The robot's upper body stands on one deck above its base. x and y are from the middle of the axle, with the front at −y. Four posts, 19 mm thick, carry the deck at (±100, −95) and (±100, 65), with M6 screws from above. Two columns, 40 mm square, stand on it at (±60, −65), each held by one M8 screw from below. When somebody pushes the robot to the point of tipping, the columns bring a fore-and-aft moment of 55 N m between them. A laser scanner with a 56 mm square foot sits at (0, −133) on four M3 screws from below, 44 mm apart each way. Cover spacers stand at (±108, −45) and (±70, 62), with M5 screws from above that can't have nuts. Cables rise at (±22, −20) through 22 mm grommet holes. 50 a year, indoors.

The columns' moment sets the thickness. Each brings 27.5 N m, 30 mm from the front posts on a span of 160, so the plate sees at most 27.5 x 130 / 160 = 22 N m. Half the deck, less the screw hole, is 112 mm wide. At 6.35 mm thick its section modulus is 753 mm³, which gives 30 MPa, far below what S235 steel takes. The same thickness gives the M5 screws more than one diameter of thread, so they are tapped straight into the plate. I cut it flat by laser and powder coat it. The main field is 242 by 190 mm, just past the posts, and a tongue 64 mm wide reaches forward to carry the scanner.

The part in OpenSCAD (millimetres):

```openscad
// Deck.

$fn = 96;

SIDES = [1, -1];  // left, right
BAR_PLATE = 6.35;
POSTS = [for (x = [100, -100], y = [-95, 65]) [x, y]];
SPACERS = [[108, -45], [-108, -45], [70, 62], [-70, 62]];
RISERS = [[22, -20], [-22, -20]];  // cable ways
SCANNER_Y = -133;
SCANNER_PITCH = 44;
COLUMN_X = 60;
COLUMN_Y = -65;

// ISO 273
CLEAR_3 = 3.4;
CLEAR_6 = 6.6;
CLEAR_8 = 9;

SCANNER_SCREWS = [for (u = SIDES, v = SIDES) [u * SCANNER_PITCH / 2, SCANNER_Y + v * SCANNER_PITCH / 2]];
COLUMNS = [for (s = SIDES) [s * COLUMN_X, COLUMN_Y]];

// A rectangle between two opposite corners, rounded by r.
module rounded(low, high, r) {
    offset(r = r)
        translate([low.x + r, low.y + r])
            square([high.x - low.x - 2 * r, high.y - low.y - 2 * r]);
}

module outline() {
    // inner corners where the scanner tongue meets the plate
    offset(r = -8) offset(delta = 8) {
        rounded([-121, -110], [121, 80], 12);
        rounded([-32, SCANNER_Y - 31], [32, -80], 6);
    }
}

module bores(d, places) {
    for (p = places)
        translate(p) circle(d = d);
}

linear_extrude(BAR_PLATE)
    difference() {
        outline();
        bores(CLEAR_6, POSTS);
        bores(CLEAR_8, COLUMNS);
        bores(22, RISERS);
        bores(5, SPACERS);  // M5 threads are drawn at their major diameter
        bores(CLEAR_3, SCANNER_SCREWS);
    }
```
